- Gives the robot's owner a place near the elbow to fix hoses and cables for the tool.
- Mounts on a flat, upright cast face with two M8 threads 40 mm apart on a level line. Datum: midway between them, x to the front, y up. The cast face ends 28 mm above the datum; behind x -65 it rises to y 80.
- Carries four bulkhead fittings that need round openings of 12, 12, 20 and 26 mm, all above the cast face. Leave 40 mm or more between centres for spanners.
- A motor stands 28 mm behind the mounting plane, from y 110 up; fittings may use that depth.
- Free area: x -120 to 45, y -20 to 220.
- Load: 10 kg of hoses, doubled for motion, so 200 N in any direction at the fittings.
- Touched by hand during fitting.
- 400 needed each year.

Hoses pull on fittings high above two screws, so this is a flat cantilever. Laser-cut S235 needs no tool, and tumbling takes the sharp edges off before powder coating.

A stem 84 mm wide rises from the screws and carries the two 12 mm openings, 53 and 93 mm above the datum. The top widens rearward to 151 mm for the 26 and 20 mm openings, both at 163 mm and 69 mm apart, so that large nuts can be turned. An R12 hollow joins stem and head.

Thickness is set by a pull square to the plate. At the screw line the two 9 mm holes leave 66 mm of width, so 200 N × 163 mm / (66 × 6² / 6) = 82 MPa. That is about a third of the steel's yield at 6 mm.

CAD program (FreeCAD, mm):

```python
"""User plate. The brief's datum, midway between the two screws, is at x -145, y 82 here; the mounting face is on z = 0."""

import math
import FreeCAD as App
import Part
from FreeCAD import Vector


def sin(a):
    return math.sin(math.radians(a))


def cos(a):
    return math.cos(math.radians(a))


def tangents(circles):
    """The straights of an outline that runs anticlockwise round circles (u, v, r); a negative r is a hollow."""
    lines = []
    for (u0, v0, r0), (u1, v1, r1) in zip(circles, circles[1:] + circles[:1]):
        a = math.degrees(math.atan2(v1 - v0, u1 - u0) - math.acos((r0 - r1) / math.hypot(u1 - u0, v1 - v0)))
        lines.append(((u0 + r0 * cos(a), v0 + r0 * sin(a)), (u1 + r1 * cos(a), v1 + r1 * sin(a)), a))
    return lines


def outline(circles):
    """The face of such an outline, on z = 0."""
    lines, edges = tangents(circles), []
    for k, (u, v, r) in enumerate(circles):
        (_, start, a), (end, onward, b) = lines[k - 1], lines[k]
        middle = a + (b - a) % 360 / 2 if r > 0 else a - (a - b) % 360 / 2
        crown = (u + r * cos(middle), v + r * sin(middle))
        edges.append(Part.Arc(*(Vector(*p, 0) for p in (start, crown, end))).toShape())
        edges.append(Part.LineSegment(Vector(*end, 0), Vector(*onward, 0)).toShape())
    return Part.Face(Part.Wire(edges))


BRACKET_SCREWS = [(-165, 82), (-125, 82)]


def sized(points, d):
    return [(x, y, d) for x, y in points]


# A flat blank: outline, round holes (x, y, d)
thickness = 6
shape = [(-112, 74, 8), (-112, 287, 8), (-247, 287, 8), (-247, 204, 8), (-200, 180, -12), (-180, 74, 8)]
holes = sized(BRACKET_SCREWS, 9) + [(-146, 135, 12), (-146, 175, 12), (-146, 245, 26), (-215, 245, 20)]

piece = outline(shape).extrude(Vector(0, 0, thickness))
piece = piece.cut([Part.makeCylinder(d / 2, thickness, Vector(x, y, 0)) for x, y, d in holes])

result = piece
Part.show(result)
```
